Power to an etcher's RF generator is switched, set and read here, on a full-width panel for a 2-unit, 19 inch rack space (EIA-310), of which 20 are needed a year. From its middle, rack screws lie at x ±232.5, y ±38.1, and a guard over the live terminals behind is held by M4 screws at x ±214, y −19 and 31. It must carry two meters (faces 100 × 66, barrels 52, four M3 studs at 80 × 46), three buttons (faces 27 × 22, bushes 16), a 26 mm dial with a 10 mm bush, and a 208 V breaker whose body of 57 × 52 lies behind, with levers of 46 × 22 and six M3 screws in three columns 19 apart and two rows 40 apart. Because of that breaker the panel has an earth wire of its own, on an aluminium M4 weld stud with a 10 mm flange, on its back at x −200, y 6.

The panel is 482.6 × 88.1 in 3 mm aluminium 5052, laser-cut and painted. The heaviest load is a hand on the breaker, and its six screws spread that over the sheet.

Width is the scarce thing, so the controls stand in one line. The breaker is at the far left, at x −159, with a 49 × 25 opening that leaves 1.5 mm round its levers. The buttons form a column at x −105, 27 mm apart, so 5 mm stay free between their faces.

The meters follow at x −27 and 85. Their faces are then 12 mm apart, and their holes of 53.3 leave almost 59 mm of sheet between them. The dial stands at x 162, with 14 mm between it and the second meter's face.

All this leaves the guard's four screws free near the ends. The rack slots are open at the sides.

Paint can insulate the panel from the rack, so it must not go into use without its earth stud. The program doesn't draw the stud: it is welded on before painting, and its thread and flange are masked. The flange stays 7.5 mm clear of the breaker's body.

CAD program (build123d, mm):

```python
"""Generator panel."""

from build123d import *

DOWN = (0, 0, -1)


def corners(w, h, x=0, y=0):
    return [(x + i * w / 2, y + j * h / 2) for j in (-1, 1) for i in (-1, 1)]


def row(n, pitch, middle=0):
    return [middle + (k - (n - 1) / 2) * pitch for k in range(n)]


CLEAR = {3: 3.4, 3.5: 3.9, 4: 4.5, 5: 5.5, 6: 6.6, 8: 9, 10: 11, 16: 18}
EDGE_BREAK = 0.3
U, PANEL_W, PANEL_T, PANEL_GAP, RACK_HOLES = 44.45, 482.6, 3, 0.8, 465.1
RACK_EDGE, RACK_NOTCH = 6.35, 6.35  # from a unit's border to its first hole; width of a panel's open slots
BAY_X = 280
GENERATOR_SLOT = (BAY_X, 7, 2)
SMALL_BUSH = 10
LARGE_BUSH = 16
SMALL_METER_BODY = (52, 32)
SMALL_METER_STUDS = corners(80, 46)
POLE_PITCH = 19
BREAKER_AT, BREAKER_SCREWS, POWER_METERS_AT, POWER_DIAL = (-159, 3), [(x, y) for x in row(3, POLE_PITCH) for y in row(2, 40)], [(-27, 1), (85, 1)], [(162, 8)]
GENERATOR_BUTTONS = [(-105, y) for y in row(3, 27, 2)]
GUARD_SCREWS = corners(428, 50, 0, 6)
ADD, CUT = Mode.ADD, Mode.SUBTRACT
MIDDLE = [(0, 0)]


def pad(w, h, z0, z1, r=0, spots=MIDDLE, on=Plane.XY, mode=ADD):
    """Rectangles with corner radius r, extruded from z0 to z1."""
    with BuildSketch(on.offset(z0)) as outline:
        with Locations(*spots):
            RectangleRounded(w, h, r) if r else Rectangle(w, h)
    extrude(outline.sketch, z1 - z0, dir=on.z_dir, mode=mode)


def boss(d, z0, z1, spots=MIDDLE, on=Plane.XY, mode=ADD):
    with Locations(*[on.location * Pos(x, y, (z0 + z1) / 2) for x, y in spots]):
        Cylinder(d / 2, z1 - z0, mode=mode)


def drill(d, z0, z1, spots=MIDDLE, on=Plane.XY):
    boss(d, z0, z1, spots, on, CUT)


def brushed(sheet, edge, t, outside_only=False, slots=False):
    """The sheet with the cut edges of its outline and its flanges broken. With no edge, it is as it leaves the laser or the brake."""
    bends = [face for face in sheet.faces().filter_by(GeomType.CYLINDER) if any(rim.length > 2 * t for rim in face.edges().filter_by(GeomType.LINE))]
    folded = {corner for bend in bends for corner in bend.vertices()}
    flats = sheet.faces().filter_by(GeomType.PLANE).filter_by(lambda face: face.area > t * face.outer_wire().length).sort_by(Axis.Z)
    outlines = [face.outer_wire() for face in (flats[-1:] if outside_only else flats)] + list(flats[-1].inner_wires() if slots else [])
    cut = [rim for outline in outlines for rim in outline.edges() if not rim.is_closed and folded.isdisjoint(rim.vertices())]
    return sheet.chamfer(edge, None, cut) if edge else sheet


def rack_screws(slot):
    units = slot[2]
    return corners(RACK_HOLES, units * U - 2 * (RACK_EDGE if units < 3 else U - RACK_EDGE)) + corners(RACK_HOLES, U + 2 * RACK_EDGE) * (units > 5)


def rack_panel(slot):
    pad(PANEL_W, slot[2] * U - PANEL_GAP, -PANEL_T, 0, 1)
    with BuildSketch() as notches:
        with Locations(*[(x * PANEL_W / RACK_HOLES, y) for x, y in rack_screws(slot)]):
            SlotCenterToCenter(PANEL_W - RACK_HOLES, RACK_NOTCH)
    extrude(notches.sketch, PANEL_T, dir=DOWN, mode=CUT)


def pierce(d, spots):
    drill(d + 0.3, -PANEL_T, 0, spots)


def around(spots, pattern):
    return [(x + u, y + v) for x, y in spots for u, v in pattern]


def meter_holes(spots, barrel, studs):
    pierce(barrel + 1, spots)
    drill(CLEAR[3], -PANEL_T, 0, around(spots, studs))


edge = EDGE_BREAK

with BuildPart() as panel:
    rack_panel(GENERATOR_SLOT)
    meter_holes(POWER_METERS_AT, SMALL_METER_BODY[0], SMALL_METER_STUDS)
    pierce(LARGE_BUSH, GENERATOR_BUTTONS)
    pierce(SMALL_BUSH, POWER_DIAL)
    pad(49, 25, -PANEL_T, 0, 1, [BREAKER_AT], mode=CUT)
    drill(CLEAR[3], -PANEL_T, 0, around([BREAKER_AT], BREAKER_SCREWS))
    drill(CLEAR[4], -PANEL_T, 0, GUARD_SCREWS)

result = brushed(panel.part, edge, PANEL_T)
```
